A drone's wing swings on a fixed 2 mm steel rod that runs through a carbon tube, 6 mm outside and 5 mm inside. A bearing is bonded into each tube end; with two wings that makes twelve a year. Taking the tube's end face as datum, a fixed lug 8 mm across stands 1.2 mm outside it, and the bearing must keep the tube from rubbing there. The wing turns 30° each way, at up to 280° a second, with up to 12 N across the bearing. The rod is pushed in from one end of the 195 mm tube and has to find the far bearing unseen. The craft flies outdoors, without lubrication.

Unlubricated swinging on steel at low load suits nylon. Over 4.75 mm of plain bore, 12 N gives 12 / (2 × 4.75) = 1.3 MPa, which PA6 bears easily. It takes up moisture and swells, so the bore is 2.1 mm for the 2 mm rod.

A 4.96 mm seat, 5 mm long, goes into the tube with glue. A flange 7 mm across and 1 mm thick covers the tube's end and runs against the lug, with 0.2 mm of play.

The inner end opens in a 45° funnel to 4 mm. A rod that arrives up to 1 mm off centre inside the 5 mm tube slides into the bore instead of stopping on a flat face. But a rod that lies on the tube's wall is (5 - 2) / 2 = 1.5 mm off centre, and the near bearing's play lets it tilt that far. With a 0.3 mm chamfer its end would reach 1.5 + 0.7 = 2.2 mm from the axis, 0.2 mm past the funnel's edge, and stop on the flat rim. That rim ends at 2.28 mm, too near for a wider funnel to catch the rod surely. So the rod's designer is asked for a 0.7 mm chamfer at 45° on the leading end: it then reaches 1.5 + 0.3 = 1.8 mm and enters the 4 mm funnel with 0.2 mm to spare.

Twelve a year are turned from bar. Seat and bore are cut in one chucking, so that they run true to each other.

The model, in CadQuery:

```python
"""Bush. Origin under the flange, which faces +Z. It is bonded in an end of a spar."""

import cadquery as cq

SPAR_BORE = 5
BUSH_L, BUSH_FLANGE_D, BUSH_FLANGE_T, BUSH_UNDER = 5, 7, 1, 0.04
BUSH_BORE, BUSH_FUNNEL = 2.1, 4  # nylon swells; the funnel finds the rod inside the spar

bore, seat, flange, funnel = BUSH_BORE / 2, (SPAR_BORE - BUSH_UNDER) / 2, BUSH_FLANGE_D / 2, BUSH_FUNNEL / 2

# A (radius, height) profile revolved about Z.
result = (
    cq.Workplane("XZ")
    .polyline([
        (bore, funnel - bore - BUSH_L),
        (funnel, -BUSH_L),
        (seat - 0.2, -BUSH_L),
        (seat, 0.2 - BUSH_L),
        (seat, 0),
        (flange, 0),
        (flange, BUSH_FLANGE_T),
        (bore + 0.3, BUSH_FLANGE_T),
        (bore, BUSH_FLANGE_T - 0.3),
    ])
    .close()
    .revolve(360, (0, 0, 0), (0, 1, 0))
)
```
